A desktop glue dispenser has a flat deck in two halves, one on each side of its central table slide. This is the left half, which covers the control electronics; 400 are needed a year. Measured left from the centreline and back from its own front edge, which lies 55 mm behind the base's nose, the opening runs from 60 to 211 mm and from 0 to 484 mm. The edges rest on a 6 mm ledge inside, a 3 mm ledge outside and 30 mm wide bars at front and rear, all 4 mm below the finished surface. The bars have M4 threads 195 mm left, at 23 and 461 mm back. A jig plate on top is held by two M6 screws 88 mm left, at 362 and 447 mm back. Fitters often lift the deck off. It must be earthed and must bear 100 N of work set down anywhere.

The ledges leave 4 mm, so a plain 4 mm steel plate ends flush and needs no folded edges. Over the 142 mm between the side ledges, 100 N in the middle bends it by 0.017·F·a²/D = 0.03 mm; 1.5 mm sheet would give half a millimetre.

It is laser cut to 150.4 x 483.4 mm, which leaves 0.3 mm all round for paint and for lifting it out. The two M4 holes are countersunk, so nothing stands above the surface, and 4 mm is thick enough for the whole head. The jig plate's screws need more thread than the plate offers, so two 8.7 mm holes take self-clinching M6 nuts from below. A 4 mm hole, 130 mm left and 420 mm back, takes a pressed earth stud. Powder coating follows, with the earth point masked.

The model, in FreeCAD:

```python
"""Left deck. Over the board and the drivers."""

import FreeCAD as App
import Part
from FreeCAD import Vector

CLEAR = {3: 3.4, 4: 4.5, 5: 5.5, 6: 6.6}  # ISO 273 clearance holes
CLINCH = {4: (5.4, 7.9, 2), 6: (8.7, 11, 4)}  # self-clinching nuts: hole, body, height
STUD_D = 4
DECK_T = 4
BASE_HALF, BASE_REAR = 220, 484
SIDE_T = 12
INNER = BASE_HALF - SIDE_T
REBATE, SEAM = 3, 0.3  # each half of the deck lies in a side member and on a ledge of the Y bed, and lifts off
CROSS_FIX_Y, DECK_SCREW_X = 23, 195  # screws of the Y bed and the deck
SLOT_X, SLOT_Y = (-170, -88), (362, 447)
Y_WIDE = 60
FIXTURE_X = 149
FIXTURE_Y = 430
STAND_FOOT = (20, 16)
DECK_STUDS = [(FIXTURE_X, FIXTURE_Y + STAND_FOOT[0] / 2), (-130, 420)]


def drilled(shape, points, d, depth):
    return shape.cut([Part.makeCylinder(d / 2, depth, Vector(x, y, z - depth)) for x, y, z in points])


FIX_Y = (CROSS_FIX_Y, BASE_REAR - CROSS_FIX_Y)
SLOTTED_SCREWS = [(SLOT_X[1], y) for y in SLOT_Y]


def deck_half(s):
    """The plate on side s of the Y axis, with its two screws and its earth stud."""
    width = INNER + REBATE - Y_WIDE - 2 * SEAM
    length = BASE_REAR - 2 * SEAM
    x = s * (Y_WIDE + INNER + REBATE) / 2
    plate = Part.makeBox(width, length, DECK_T, Vector(x - width / 2, SEAM, 0))
    corners = [e for e in plate.Edges if e.BoundBox.ZLength > DECK_T / 2]
    plate = plate.makeFillet(1, corners)

    screws = [(s * DECK_SCREW_X, y, DECK_T) for y in FIX_Y]
    plate = drilled(plate, screws, CLEAR[4], DECK_T)
    sink = 4.5 - CLEAR[4] / 2  # 90 degree countersink: as deep as it widens
    plate = plate.cut([Part.makeCone(CLEAR[4] / 2, 4.5, sink, Vector(x, y, z - sink)) for x, y, z in screws])
    return drilled(plate, [(*DECK_STUDS[s < 0], DECK_T)], STUD_D, DECK_T)


deck = deck_half(-1)
deck = drilled(deck, [(*p, DECK_T) for p in SLOTTED_SCREWS], CLINCH[6][0], DECK_T)

result = deck
Part.show(result)
```
